- Upper side of a triangular frame that stiffens a thin clear backboard from behind and takes the push of two rods.
- Datum: the bar's middle, its taped face toward the board, and its upper face.
- Board: joined by four foam tape pads, each 32 x 14 x 1 mm.
- Rods: two M5 ball studs point up from the upper face, 187 mm either side of the middle and 14 mm behind the taped face. The ball's centre is 12.5 mm above the upper face.
- Side bars: their inner faces meet the upper face's level 205 mm either side of the middle, at 59 degrees to this bar. The joint is permanent.
- Load: 50 N at each ball, square to the board.
- It moves with the board, so grams count. Hands can reach it.
- One a year.

The rods push square to the board, so the bar needs its depth in that direction. I fold 1.5 mm DC01 into an angle: a web 26 mm deep, standing off the board, and a flange that is taped to it.

The flange is only 8 mm high, but rises to 20 mm in four tabs, where the pads stick. The outer tabs are centred 179 mm out, 8 mm from the studs, so the push goes almost straight into the board. One pad of 448 mm2 then sees about 0.11 MPa.

Triangular windows lighten the web. They end 171 mm from the middle, which leaves whole sheet round the stud holes.

Both ends are folded in by 121 degrees as laps, 20 mm wide, which lie flat on the side bars for spot welding. They start 6 mm from the taped face, clear of the side bars' own bends. The cut edges get a 0.2 mm break with an abrasive brush before welding.

The part in CadQuery (millimetres):

```python
"""Top bar. Its ends are folded in, to lie against the side bars.
z = 0 is the underside of the web; the brief's upper face is at z = 1.5."""

import math
import cadquery as cq

SHEET = 1.5  # gauge
BEND = 2 * SHEET  # all sheet is bent to an inside radius of one thickness
CLEAR = {3: 3.4, 4: 4.5, 5: 5.5, 8: 8.2}  # clearance holes
TRIANGLE_HALF = 205
TRIANGLE_ANGLE = 31
BAR_DEPTH = 26
BAR_LAP = 18
BAR_LIP = 8
LAP_RELIEF = 6
EDGE_BREAK = 0.2  # brushed onto the bars' cut edges
TAB_HEIGHT, TAB_LENGTH, TAB_SLOPE = 20, 40, 12
TOP_TABS = (-179, -60, 60, 179)
WINDOW_PITCH, WINDOW_HALF, WINDOW_R, WINDOW_NEAR, WINDOW_FAR = 57, 27, 2.5, 10.5, 19.5
ANCHOR_Y = 187
ANCHOR_DEPTH = 14


def tan(a):
    return math.tan(math.radians(a))


def truss_windows():
    """Five triangular windows and two half ones, about the middle of a bar's web."""
    windows = cq.Workplane("XY")
    for k in range(-2, 3):
        base, apex = (WINDOW_FAR, WINDOW_NEAR) if k % 2 else (WINDOW_NEAR, WINDOW_FAR)
        x = k * WINDOW_PITCH
        windows = windows.polyline([(x - WINDOW_HALF, -base), (x + WINDOW_HALF, -base), (x, -apex)]).close()
    for side in (-1, 1):
        end, tip = side * (3 * WINDOW_PITCH - WINDOW_R), side * (3 * WINDOW_PITCH - WINDOW_HALF)
        windows = windows.polyline([(tip, -WINDOW_FAR), (end, -WINDOW_FAR), (end, -WINDOW_NEAR)]).close()
    return windows.offset2D(WINDOW_R).extrude(SHEET)


def truss_bar(start, end, tabs, studs):
    """A pierced web on z = 0 with a tabbed flange on y = 0, which is taped to the board."""
    mid = math.sqrt(0.5)
    section = (
        cq.Workplane("YZ", origin=(start, 0, 0))
        .moveTo(-BAR_DEPTH, 0)
        .lineTo(-BEND, 0)
        .threePointArc((-BEND + BEND * mid, BEND - BEND * mid), (0, BEND))
        .lineTo(0, TAB_HEIGHT)
        .lineTo(-SHEET, TAB_HEIGHT)
        .lineTo(-SHEET, BEND)
        .threePointArc((-BEND + SHEET * mid, BEND - SHEET * mid), (-BEND, SHEET))
        .lineTo(-BAR_DEPTH, SHEET)
        .close()
        .extrude(end - start)
    )

    # front view; the outer tabs run past the bar's ends
    foot = TAB_LENGTH / 2 + TAB_SLOPE
    front = [(tabs[0] - foot, 0)]
    for x in tabs:
        front += [(x - foot, BAR_LIP), (x - TAB_LENGTH / 2, TAB_HEIGHT), (x + TAB_LENGTH / 2, TAB_HEIGHT), (x + foot, BAR_LIP)]
    front.append((tabs[-1] + foot, 0))
    bar = section.intersect(cq.Workplane("XZ").polyline(front).close().extrude(BAR_DEPTH))

    holes = cq.Workplane("XY").pushPoints([(x, -ANCHOR_DEPTH) for x in studs]).circle(CLEAR[5] / 2).extrude(SHEET)
    return bar.cut(truss_windows().translate(((start + end) / 2, 0, 0))).cut(holes)


def folded_lap(end, turn):
    """The lap at the bar's right end, bent down through the turn."""
    def bent(radius, angle, run=0):
        s, c = math.sin(math.radians(angle)), math.cos(math.radians(angle))
        return (radius * s + run * c, -SHEET + radius * c - run * s)

    return (
        cq.Workplane("XZ", origin=(end, -LAP_RELIEF, 0))
        .moveTo(0, SHEET)
        .threePointArc(bent(BEND, turn / 2), bent(BEND, turn))
        .lineTo(*bent(BEND, turn, BAR_LAP))
        .lineTo(*bent(SHEET, turn, BAR_LAP))
        .lineTo(*bent(SHEET, turn))
        .threePointArc(bent(SHEET, turn / 2), (0, 0))
        .close()
        .extrude(BAR_DEPTH - LAP_RELIEF)
    )


def break_edges(bar, size):
    """Chamfers both rims of each cut face, but for a lap's inner side, which lies in the joint. With size 0 the bar is as it comes off the brake."""
    def crosses_sheet(edge):
        return math.isclose(edge.Length(), SHEET, abs_tol=0.001)

    def is_cut(face):
        return any(map(crosses_sheet, face.Edges())) and not math.isclose(face.Center().y, -LAP_RELIEF, abs_tol=0.001)

    if not size:
        return bar
    return bar.faces().filter(is_cut).edges().filter(lambda edge: not crosses_sheet(edge)).chamfer(size)


edge_break = EDGE_BREAK

end = TRIANGLE_HALF - BEND / tan((90 - TRIANGLE_ANGLE) / 2)
right = folded_lap(end, 90 + TRIANGLE_ANGLE)
left = right.mirror("YZ")
bar = truss_bar(-end, end, TOP_TABS, (-ANCHOR_Y, ANCHOR_Y)).union(left).union(right)

result = break_edges(bar, edge_break)
```
